Three identical pins bring the phases into a motor's plug socket. Each carries 21 A continuously and 58 A at peak.

Datum is the back of the insulating front wall. The wall is 3.5 mm thick with a 3.7 mm hole. In front of it the plug needs a 3.5 mm pin, 9 mm long, with a tapered tip. Behind the wall is a chamber at least 6.8 mm wide. A plastic sleeve with a 4.4 mm bore is pushed in from the rear and ends 2.7 mm behind the wall; it must hold the pin against the plug's push, and the wall must hold it against the pull.

The lead is stranded copper, 2.5 mm², crimped on before the sleeve slides up over the joint. Its insulation starts 11 mm behind the wall. The contact must not tarnish in a closed but warm housing. That makes 9,000 a year.

Push and pull are both taken by one collar, 5.5 mm across and 2.5 mm long. It cannot pass the 3.7 mm hole in front or the 4.4 mm sleeve behind, and it has 0.2 mm of play between them, so the pin can find the plug's socket.

In front the pin is 3.5 mm thick and reaches 12.5 mm from the datum: 3.5 through the wall and 9 beyond. The last millimetre tapers to guide it in. Behind the collar a 4 mm barrel passes the sleeve's bore. Its hole is 2.3 mm wide and 7 mm deep for the 2.5 mm² strands, and it ends 11 mm back, where the insulation starts.

The smallest section is the barrel's wall, 8.4 mm², so 21 A gives 2.5 A/mm², an easy load. The part is round throughout, so it is turned from C360 brass, which cuts cleanly at this size.

C360 bar comes half-hard, and a barrel left so can crack when it is crimped, so the barrel is annealed soft after turning, before the pin is plated. Silver conducts well but does tarnish, from the sulphur that warm rubber seals can give off, so it would miss the brief's need. The pin has 0.8 µm of hard gold over 2 µm of nickel instead. Together they add less than 0.006 mm to its 3.5 mm, for which the 3.7 mm hole has room.

The part in build123d (millimetres):

```python
"""Power contact: C360 brass, its barrel annealed after turning, then plated with 0.8 um of hard gold over 2 um of nickel."""

from build123d import *

INSERT_FRONT = 3.5
PIN_D = 3.5
PIN_LENGTH = 9
PIN_COLLAR_D, PIN_COLLAR = 5.5, 2.5
BARREL_D, BARREL_LENGTH, BARREL_BORE, BARREL_DEPTH = 4, 11, 2.3, 7  # crimp for 2.5 mm2


def outline(points, plane=Plane.XY, rounded=None):
    """A closed outline through the points; rounded gives a radius for the corners of those numbers."""
    anticlockwise = sum(a[0] * b[1] - b[0] * a[1] for a, b in zip(points, [*points[1:], points[0]])) > 0
    with BuildSketch(plane) as sketch:
        Polygon(*(points if anticlockwise else points[::-1]), align=None)
        for k, radius in (rounded or {}).items():
            fillet(sketch.vertices().sort_by_distance((*points[k], 0))[0], radius)
    return sketch.sketch


def half_section(points, rounded=None):
    """Half of a round piece's section, as (radius, z)."""
    return outline(points, Plane.XZ, rounded)


def contact_profile(length):
    """From the tip of the pin to the mouth of the crimp barrel, as (radius, z)."""
    tip = INSERT_FRONT + length
    return [(PIN_D / 2 - 0.8, tip), (PIN_D / 2, tip - 1), (PIN_D / 2, 0), (PIN_COLLAR_D / 2, 0), (PIN_COLLAR_D / 2, -PIN_COLLAR), (BARREL_D / 2, -PIN_COLLAR), (BARREL_D / 2, -BARREL_LENGTH)]


length = PIN_LENGTH

with BuildPart() as part:
    revolve(half_section([(0, INSERT_FRONT + length), *contact_profile(length), (0, -BARREL_LENGTH)]), Axis.Z)
    with Locations((0, 0, -BARREL_LENGTH)):
        Hole(BARREL_BORE / 2, BARREL_DEPTH)

result = part.part
```
